Enclose two neighbouring sides of a square column on an indoor robot. An identical copy, turned half round, closes the other two.

Datum: column axis, z from the plate below. The column is 204 mm square outside and 461 high, between two flat plastic plates. Four 20 mm posts, centred at (±85, ±85), carry all the load. Your part goes on from above, over the standing posts, before the upper plate.

Each plate has one M4 screw per side, on that side's centre line and 90 mm from the axis. They come through the plates into your part, where no hand can hold a nut. No fixing may show on the faces.

It has to stand knocks and a hand leaning on it, be gloss blue, and close its seams neatly. Two per robot make twenty a year.

With the posts carrying the load, this is a cover, and 1.52 mm aluminium is enough: laser cut, folded and powder coated. Folding two sides from one blank leaves the column only two seams.

One side is the full 204 mm wide. The other stops 1.8 mm short, which leaves room for the copy's 1.52 mm edge and a 0.3 mm gap. The same part therefore closes both seams.

Each side has a 20 mm flange at top and bottom, 12 mm in from the face to its hole, sized for a self-clinching M4 nut. The screws enter from the plates, so the faces stay plain. The flanges are 100 mm long and pass between the posts, which stand 150 mm apart. Notches 3 mm wide beside each flange keep the bend from tearing the sheet.

The flanges are folded first and the long corner last. If a hand presses a side in near its edges, the posts stand 5.5 mm behind it. The 150 mm between them has nothing behind it, so there the sheet itself must hold. Taking 200 N for a leaning hand, and a strip as wide as its span, the bending stress is 1.5 × 200 / 1.52² = 130 MPa. Sheet of 5052-H32 yields at 160 MPa or more, so the side bows several millimetres and springs back.

The part in FreeCAD (millimetres):

```python
"""Column shell. Two sides of the column, folded at the corner between them; each side has a flange at both ends."""

import math
import FreeCAD as App
import Part
from FreeCAD import Vector

SKIN = 1.52  # sheet thickness
SKIN_R = 1.6  # inner bend radius
CLINCH = {3: (4.2, 6.3, 1.5), 4: (5.4, 7.9, 2), 6: (8.7, 11, 4)}  # self-clinching nut: hole, across, high
CLINCH_HOLE = CLINCH[4][0]
RELIEF = 3
HEM = 20
HEM_BOLT = 12
COLUMN = 204
COLUMN_H = 461
COLUMN_HEM_L = 100
COLUMN_SEAM = 0.3


def bent(corners, thickness, radii):
    """The section of a bent sheet. Its outer face runs through the corners and turns left at each; radii are the inner ones."""
    outer = [Vector(x, y, 0) for x, y in corners]
    lefts = [Vector(0, 0, 1).cross(b - a).normalize() for a, b in zip(outer, outer[1:])]
    sides = []
    for depth in (0, thickness):
        edges = []
        start = outer[0] + lefts[0] * depth
        for p, m, n, radius in zip(outer[1:], lefts, lefts[1:], radii):
            centre = p + (m + n) * ((radius + thickness) / (1 + m.dot(n)))
            r = radius + thickness - depth
            edges.append(Part.LineSegment(start, centre - m * r).toShape())
            edges.append(Part.Arc(centre - m * r, centre - (m + n).normalize() * r, centre - n * r).toShape())
            start = centre - n * r
        edges.append(Part.LineSegment(start, outer[-1] + lefts[-1] * depth).toShape())
        sides.append(edges)
    first = Part.LineSegment(outer[0] + lefts[0] * thickness, outer[0]).toShape()
    last = Part.LineSegment(outer[-1], outer[-1] + lefts[-1] * thickness).toShape()
    return Part.Face(Part.Wire(sides[0] + [last] + sides[1][::-1] + [first]))


def polar(radius, angle):
    return radius * math.cos(math.radians(angle)), radius * math.sin(math.radians(angle))


COLUMN_BOLTS = [polar(COLUMN / 2 - HEM_BOLT, a) for a in (180, 270, 0, 90)]

XZ = App.Placement(Vector(0, 0, 0), App.Rotation(Vector(1, 0, 0), 90))
YZ = App.Placement(Vector(0, 0, 0), App.Rotation(Vector(1, 1, 1), 120))

half = COLUMN / 2
shell = bent([(-half, half), (-half, -half), (half - SKIN - COLUMN_SEAM, -half)], SKIN, [SKIN_R]).extrude(Vector(0, 0, COLUMN_H))
for side, bolt in zip((XZ, YZ), COLUMN_BOLTS):
    width, height, length = 4 * SKIN, 2 * (SKIN + SKIN_R + 1), COLUMN_HEM_L + 2 * RELIEF
    for z in (0, COLUMN_H):
        notch = Part.makeBox(width, height, length, Vector(-half - width / 2, z - height / 2, -length / 2))
        shell = shell.cut(notch.transformed(side.toMatrix()))
    section = bent([(HEM - half, COLUMN_H), (-half, COLUMN_H), (-half, 0), (HEM - half, 0)], SKIN, [SKIN_R] * 2)
    flanges = section.translated(Vector(0, 0, -COLUMN_HEM_L / 2)).extrude(Vector(0, 0, COLUMN_HEM_L))
    shell = shell.fuse(flanges.transformed(side.toMatrix())).removeSplitter()
    shell = shell.cut(Part.makeCylinder(CLINCH_HOLE / 2, COLUMN_H + 2, Vector(bolt[0], bolt[1], -1)))

result = shell
Part.show(result)
```
